The first gear of a solar toy's drive sits on the motor shaft. All distances are from the motor's front face.

1. The shaft is plain steel, 1 mm across, and ends at 5 mm.
2. The gear drives a 27-tooth acetal wheel, module 0.5, 20 degrees, its profile shifted in by 0.3 module, 14.1 mm over the tips, on centres of 9 mm. The ratio is 3:1. The wheel's teeth lie between 2.2 and 4.0 mm.
3. The surrounding pocket is 6.9 mm across and runs from 1.05 to 6.3 mm at its middle. Its ends are coned by 2 degrees, so at its rim it runs from 1.17 to 6.18 mm.
4. Torque is 0.09 mN·m at stall; in normal running the shaft turns at about 7,500 rpm.
5. Bench workers fit it by hand, with no gauge to set its depth and no adhesive.
6. 100,000 a year.

A ratio of 3:1 against 27 teeth means 9 teeth. Their profile is shifted out by 0.3 module to limit undercut, which gives 5.8 mm over the tips; they are trimmed to 5.7 mm. Acetal can run without grease here, since a tooth carries only 0.04 N at stall (0.09 mN·m at 2.25 mm). But the wheel is acetal too, and that pair can squeak and wears faster than two unlike plastics. If samples squeak, the teeth need a trace of grease that suits plastics. Moulding forms teeth and bore in one shot.

The bore is a hexagon 0.92 mm across flats. It grips the 1 mm shaft on six lines that give a little, so small errors in the bore don't split the gear or leave it loose. A cone at the mouth leads the shaft in.

Depth is set by a closed end. The bore is 3.7 mm deep, so when the shaft bottoms, the teeth run from 1.3 to 4.8 mm and cover the wheel with 0.8 mm or more to spare at each end.

A round cap, 3 mm across and 1 mm high, closes that end. The mould is gated on its middle, so no gate mark touches a tooth.

CAD program (build123d, mm):

```python
"""Pinion. Its cap stops it on the end of the motor's shaft.

z = 0 is its open end, 1.3 mm from the motor's front face, and z points away from the motor.
PINION_AT and MOTOR_FACE are places in the gearbox.
"""

from math import acos, cos, pi, radians, sin, sqrt, tan
from build123d import *

CUT = Mode.SUBTRACT
SIDES = (1, -1)  # the two flanks of a tooth
TIGHT = 0.08
MODULE, PINION_TEETH, WHEEL_TEETH, SHIFT, BACKLASH = 0.5, 9, 27, 0.3, 0.15
PINION_R = 2.85
PINION_W = 3.5
PINION_CAP = 1
CENTRES = MODULE * (PINION_TEETH + WHEEL_TEETH) / 2
STAGGER, FIRST_X = 2.6, -4.5
*GEARS, PINION_AT = [(FIRST_X + k * STAGGER, k * CENTRES) for k in range(5)]  # x of the pinion's end, y
MOTOR_FACE = 4.6
SHAFT_D = 1
SHAFT_L = 5


def station(axis, at):
    """The sketch plane square to an axis; its coordinates are the other two, in the order x, y, z."""
    return {"x": Plane.YZ.offset(at), "y": Plane.XZ.offset(-at), "z": Plane.XY.offset(at)}[axis]


def raise_sketch(sketch, axis, start, end, draft, mode, blend=0):
    way = Vector(*(float(a == axis) for a in "xyz")) * (1 if end > start else -1)
    face = sketch.face()
    face = -face if draft and face.normal_at().Z > 0.5 else face
    if blend:
        with BuildPart(mode=Mode.PRIVATE) as body:
            extrude(face, abs(end - start), dir=way, taper=draft)
            fillet(body.faces().sort_by(Axis((0, 0, 0), way))[-1].edges(), blend)
        add(body.part, mode=mode)
    else:
        extrude(face, abs(end - start), dir=way, taper=draft, mode=mode)


def prism(axis, start, end, outline, r=0, draft=0, mode=Mode.ADD, blend=0):
    """An outline with corners of radius r, extruded along an axis; it narrows toward the end by the draft, and blend rounds that end's edges."""
    area = sum(a[0] * b[1] - a[1] * b[0] for a, b in zip(outline, [*outline[1:], outline[0]]))
    with BuildSketch(station(axis, start)) as sketch:
        Polygon(*(outline if area > 0 else outline[::-1]), align=None)
        if r:
            fillet(sketch.vertices(), r)
    raise_sketch(sketch.sketch, axis, start, end, draft, mode, blend)


def turned(axis, at, profile, mode=Mode.ADD, blend=0, corners=()):
    """A profile of (radius, place along the axis), revolved about that axis through the point at; blend rounds the numbered corners."""
    u, v = at
    origin, along, across = {"x": ((0, u, v), (1, 0, 0), (0, 1, 0)), "y": ((u, 0, v), (0, 1, 0), (1, 0, 0)), "z": ((u, v, 0), (0, 0, 1), (1, 0, 0))}[axis]
    with BuildSketch(Plane(origin, across, Vector(across).cross(Vector(along)))) as sketch:
        Polygon(*profile, align=None)
        if blend:
            fillet([sketch.vertices().sort_by_distance(profile[k])[0] for k in corners], blend)
    revolve(sketch.sketch, Axis(origin, along), mode=mode)


def peg(axis, start, end, at, d, draft=0, lead=0, mode=Mode.ADD, blend=0):
    """A round peg or hole, d across at its start, with a lead-in chamfer or a rounded edge at its end."""
    tip, back = d / 2 - abs(end - start) * tan(radians(draft)), lead if end > start else -lead
    turned(axis, at, [(0, start), (d / 2, start), *([(tip, end - back)] if lead else []), (tip - lead, end), (0, end)], mode, blend, [2])


def hex_bore(axis, mouth, end, at, flats):
    """A hexagonal hole with a lead-in cone. It grips the round shaft on six lines that give."""
    prism(axis, mouth, end, hexagon(flats, at), mode=CUT)
    peg(axis, mouth, mouth + (0.5 if end > mouth else -0.5), at, flats * 1.25, draft=45, mode=CUT)


def hexagon(flats, at=(0, 0)):
    return [(at[0] + flats / sqrt(3) * cos(k * pi / 3), at[1] + flats / sqrt(3) * sin(k * pi / 3)) for k in range(6)]


def teeth(count, shift, tip):
    """A sketch of involute teeth at 20 degrees, one of them on +x."""
    pitch, pressure = MODULE * count / 2, radians(20)
    base, root = pitch * cos(pressure), pitch - MODULE * (1.25 - shift)
    half = (MODULE * (pi / 2 + 2 * shift * tan(pressure)) - BACKLASH / 2) / (2 * pitch) + tan(pressure) - pressure
    flank = [(r, half - tan(acos(base / r)) + acos(base / r)) for r in (base, (2 * base + tip) / 3, tip)]
    polar = lambda r, a: (r * cos(a), r * sin(a))
    with BuildSketch() as sketch:
        with BuildLine():
            for k in range(count):
                a, step = 2 * pi * k / count, 2 * pi / count
                for way in SIDES:
                    Line(polar(root, a + way * half), polar(base, a + way * half))
                    ThreePointArc(*(polar(r, a + way * t) for r, t in flank))
                Line(polar(tip, a - flank[-1][1]), polar(tip, a + flank[-1][1]))
                Line(polar(root, a + half), polar(root, a + step - half))
        make_face()
    return sketch.sketch


depth = MOTOR_FACE + SHAFT_L - PINION_AT[0]
with BuildPart() as part:
    extrude(teeth(PINION_TEETH, SHIFT, PINION_R), PINION_W)
    peg("z", PINION_W, PINION_W + PINION_CAP, (0, 0), 3, lead=0.2)
    hex_bore("z", 0, depth, (0, 0), SHAFT_D - TIGHT)

result = part.part
```
